A wire feeder's pressure spring sits on an M6 rod that swings out of a forked lever when wire is threaded, and the pressure set by the knob above must survive this. From the fork's top face: the fork is 15 mm across, its slot is 8 mm wide and the rod stands in it, the rod's eye below has its top 36 mm down, and the spring, 14 mm outside and 10 mm inside, is squeezed toward the fork by a knob whose face stands 24 to 34 mm up. What is needed is the part between spring, fork and rod, for up to 158 N; 1,500 are made a year.

With the rod in the fork, the spring must push on the lever. With the rod swung out, something else must hold the spring, or it would slide down the rod and lose its setting.

One turned piece does both. A flange 16 mm across and 2 mm thick bridges the 8 mm slot, with 3.5 mm of bearing on each side, the full width of the fork's prongs, and carries the 14 mm spring. Below it a shank of 7.8 mm passes through the slot and reaches 35 mm down, 1 mm short of the rod's eye. Out of the fork, the seat drops by that 1 mm and rests on the eye, so the spring stays squeezed and the knob isn't touched.

Above the flange a guide of 9.5 mm keeps the spring straight. Its tip is 22 mm up, 2 mm below the knob at the tightest setting.

The 6.1 mm bore slides on the rod. The shank's wall is 0.85 mm, and 158 N over 18.6 mm² is only 8.5 MPa. 303 stainless turns well and won't rust onto the rod.

The model, in build123d:

```python
"""Spring seat."""

import math
from typing import NamedTuple
from build123d import *

X, Y, Z = Vector(1, 0, 0), Vector(0, 1, 0), Vector(0, 0, 1)
PITCH = {3: 0.5, 4: 0.7, 5: 0.8, 6: 1, 8: 1.25, 10: 1.5, 11: 1, 12: 1.75, 14: 1, 19: 1}  # ISO 261
TAP_DRILL = {3: 2.5, 4: 3.3, 5: 4.2, 6: 5, 8: 6.8, 10: 8.5, 11: 10, 12: 10.2, 14: 13, 19: 18}
LEAD_IN = 0.6


class Turned(NamedTuple):
    """A turned shape along Z: (diameter, z) outside and inside, z rising; edge is the chamfer of its corners."""
    outside: list
    inside: list = []
    edge: float = 0.5


def seat(origin, way, across=None):
    """A place whose Z looks along way."""
    return Plane(origin, across or (Y if abs(way.X) > 0.9 else X), way).location


SEAT_FLANGE, SEAT_GUIDE = 2, 22
SPRING_SEAT = Turned([(7.8, -35), (7.8, 0), (16, 0), (16, SEAT_FLANGE), (9.5, SEAT_FLANGE), (9.5, SEAT_GUIDE)], [(6.1, -35), (6.1, SEAT_GUIDE)], 0.2)


def figure(points):
    """A face through corners (x, y) or (x, y, radius)."""
    face = Face(Wire.make_polygon([p[:2] for p in points]))
    for x, y, *radius in points:
        if any(radius):
            face = face.fillet_2d(radius[0], [face.vertices().sort_by_distance((x, y, 0))[0]])
    return face if face.normal_at().Z > 0 else -face


def spun(points, origin=(0, 0, 0), way=Z):
    """A solid of revolution through corners (radius, height) or (radius, height, fillet), its height along way."""
    return seat(origin, way) * Rot(0, 0, 7) * Solid.revolve(Plane.XZ * figure(points), 360, Axis.Z)


def pilot_drill(holes):
    """Diameter and full depth of the drill that opens these holes."""
    if holes.kind == "tap":
        return TAP_DRILL[holes.d], holes.depth + 2 * PITCH[holes.d]
    return (holes.d - 0.2, holes.depth + 1) if holes.kind == "ream" else (holes.d, holes.depth)


def drill(table):
    """Cuts a table of holes into the part that is being built."""
    tools = []
    for h in table:
        r, top = h.d / 2, h.lead + 0.2
        if h.kind in ("spot", "pocket"):
            wall = [(r, top), (r, -h.depth), (0, -h.depth)]
        elif h.kind == "seat":
            wall = [(r + LEAD_IN + top, top), (r, -LEAD_IN), (r, -h.depth), (0, -h.depth)]
        elif h.kind == "cone":
            wall = [(r + (h.depth + top) * math.tan(math.radians(h.angle / 2)), top), (r, -h.depth), (0, -h.depth)]
        elif h.kind == "groove":
            wall = [(r + side * h.width / 2, z) for side, z in ((-1, top), (1, top), (1, -h.depth), (-1, -h.depth))]
        else:
            d, deep = pilot_drill(h)
            step = [(r, -h.depth), (d / 2, -h.depth)] if d < h.d else []
            wall = [(r, top), *step, (d / 2, -deep), (0, -deep - d / 2 / math.tan(math.radians(h.angle / 2)))]
        tool = spun(wall if h.kind == "groove" else [(0, top), *wall])
        tools += [Plane(p, z_dir=h.way) * tool for p in h.points]
    if tools:
        add(tools, mode=Mode.SUBTRACT)


def chamfered(shape, square=()):
    """The outside and inside of a turned shape as (radius, z), with every outer corner broken but those that stay square."""
    outside = [(d / 2, z) for d, z in shape.outside]
    inside = [(d / 2, z) for d, z in shape.inside] or [(0, outside[0][1]), (0, outside[-1][1])]
    loop, chains = [Vector(p) for p in outside + inside[::-1]], ([], [])
    for k, p in enumerate(loop):
        a, b = (p - loop[k - 1]).normalized(), (loop[(k + 1) % len(loop)] - p).normalized()
        broken = [p - a * shape.edge, p + b * shape.edge] if a.cross(b).Z > 0.95 and p.X > 0 and p not in map(Vector, square) else [p]
        chains[k >= len(outside)].extend((round(q.X, 4), round(q.Y, 4)) for q in broken)
    return chains[0], chains[1][::-1]


shape = SPRING_SEAT
holes = ()
groove = None
square = ()

outside, inside = chamfered(shape, square)
with BuildPart() as part:
    with BuildSketch(Plane.XZ):
        Polygon(*outside, *inside[::-1], align=None)
        if groove:
            with Locations((groove[0] / 2, groove[1])):
                Rectangle(10, groove[2], align=Align.MIN, mode=Mode.SUBTRACT)
    revolve(axis=Axis.Z)
    drill(holes)

result = part.part
```
